A powered walking aid gets its current through a cable that runs along the hip belt and then drops to the leg. One fitting holds the cable where it leaves the belt.

- It sits on 50 mm webbing, 1.5 mm thick, over a 1.5 mm plastic panel. The webbing's outer face is curved to a radius of 106.5 mm.
- Webbing and panel have two 3.2 mm holes. From the hole nearer the leg, measured along the belt and up from the webbing's lower edge, they lie at (0, 13) and (41, 25) mm.
- The rubber cable is 7 mm thick. Its centre runs 38 mm above the lower edge and 8 mm out from the webbing, following the curve.
- The cable must stay in while the patient walks, and come out by hand when the belt is opened.
- The cable tugs sideways at the end nearer the leg.
- Sweat and daily wiping.
- 200 a year.

The cable has to snap in and out of a channel that follows the belt's curve. That is a curved undercut, awkward for a mould and free in nylon powder printing, so the guide is sintered in PA12 and dyed.

The channel is 7.8 mm across, so the cable lies loose in it. Its mouth is 6.2 mm, 0.8 less than the cable: the rubber squeezes through under a thumb but doesn't fall out. Beside the mouth the outer face stands 14 mm off the webbing from end to end, so the cable snaps home just as its back comes level with the face. Were the face 3.5 mm higher at the leg's end, the cable would snap home only 3.6 mm below it, where a thumb can't follow in so narrow a slot.

The body is 64 mm long. The 22 mm at the leg's end stand 48 mm high on the webbing, because the sideways tug comes there and a tall foot resists tipping. The rest is only 28 mm high. A 3 mm flange runs on to 10 mm above the webbing. The large outer face has 2.5 mm chamfers, except on the side where the rest joins it level. The edges of the channel and its mouth at the leg's end have a 1 mm radius all round, because the tugging cable would chafe on sharp ones at every step.

Two 2.3 mm pilot holes, 8 mm deep, take 2.9 mm tapping screws from behind the panel, so no screw head shows outside.

The part in FreeCAD (millimetres):

```python
"""Cable guide.

z is up, with the webbing's lower edge at z = 108. Stations run along the panel's outer face, away from the leg;
the hole nearer the leg is at station 85. Distances outward count from the same face, so the webbing's outer face is at 1.5.
"""

import math
import FreeCAD as App
import Part
from FreeCAD import Vector

PILOT_HOLE = 2.3
WEBBING = 1.5
WAIST_COURSE = (16, 105, 105)  # x, y and radius of the arc that the guide follows; it starts at station 16
WAIST_STRAP_Z = (108, 158)
GUIDE, GUIDE_CABLE, GUIDE_SCREWS = (74, 96, 138), (9.5, 146), [(85, 121), (126, 133)]
CABLE_D, GUIDE_MOUTH, GUIDE_FLANGE = 7, 6.2, (71, 104, 168)

(start, step, end), (out, height), (low, high) = GUIDE, GUIDE_CABLE, WAIST_STRAP_Z
x, y, r = WAIST_COURSE


def angle(s):
    """Angle of station s round the arc's centre, from the x axis."""
    return (s - x) / r - math.pi / 2


def normal(s):
    """Outward direction at station s."""
    return Vector(math.cos(angle(s)), math.sin(angle(s)), 0)


def point(s, out=0, z=0):
    return Vector(x, y, z) + normal(s) * (r + out)


def lay(stations, outs, heights):
    """A curved block that follows a course."""
    (s0, s1), (inner, outer), (z0, z1) = stations, outs, heights
    inside, outside = [
        Part.Circle(Vector(x, y, z0), Vector(0, 0, 1), r + o).toShape(angle(s0), angle(s1))
        for o in (inner, outer)
    ]
    ends = [Part.makeLine(point(s, inner, z0), point(s, outer, z0)) for s in (s0, s1)]
    face = Part.Face(Part.Wire([outside, ends[1], inside, ends[0]]))
    return face.extrude(Vector(0, 0, z1 - z0))


guide = lay((start, step), (WEBBING, 15.5), (low + 2, high))
outer_edges = [
    e for e in guide.Edges
    if all(math.hypot(v.X - x, v.Y - y) > r + 15.4 for v in e.Vertexes)
]
outer_edges.sort(key=lambda e: e.CenterOfMass.x)
guide = guide.makeChamfer(2.5, outer_edges[:-1])  # not at the step, where the rest joins on level

guide = guide.fuse([
    lay((step, end), (WEBBING, 15.5), (low + 20, high - 2)),
    lay((step + 6, end - 8), (15.5, 17.5), (low + 21, low + 27)),
    lay(GUIDE_FLANGE[:2], (WEBBING, 4.5), (low + 24, GUIDE_FLANGE[2])),
]).removeSplitter()

guide = guide.cut(Part.makeTorus(r + out, CABLE_D / 2 + 0.4, Vector(x, y, height)))
guide = guide.cut(lay((start - 1, end + 1), (out, 20), (height - GUIDE_MOUTH / 2, height + GUIDE_MOUTH / 2)))  # the cable snaps out, and the belt opens

leg_end = point(start, out, height)
middles = [(e, e.CenterOfMass - leg_end) for e in guide.Edges]
guide = guide.makeFillet(1, [e for e, p in middles if p.Length < 6 and p.dot(normal(start)) > -4.5])  # round channel and mouth, where the cable tugs; the flange's edge lies further in

for s, z in GUIDE_SCREWS:
    guide = guide.cut(Part.makeCylinder(PILOT_HOLE / 2, 16, point(s, WEBBING - 8, z), normal(s)))

result = guide
Part.show(result)
```
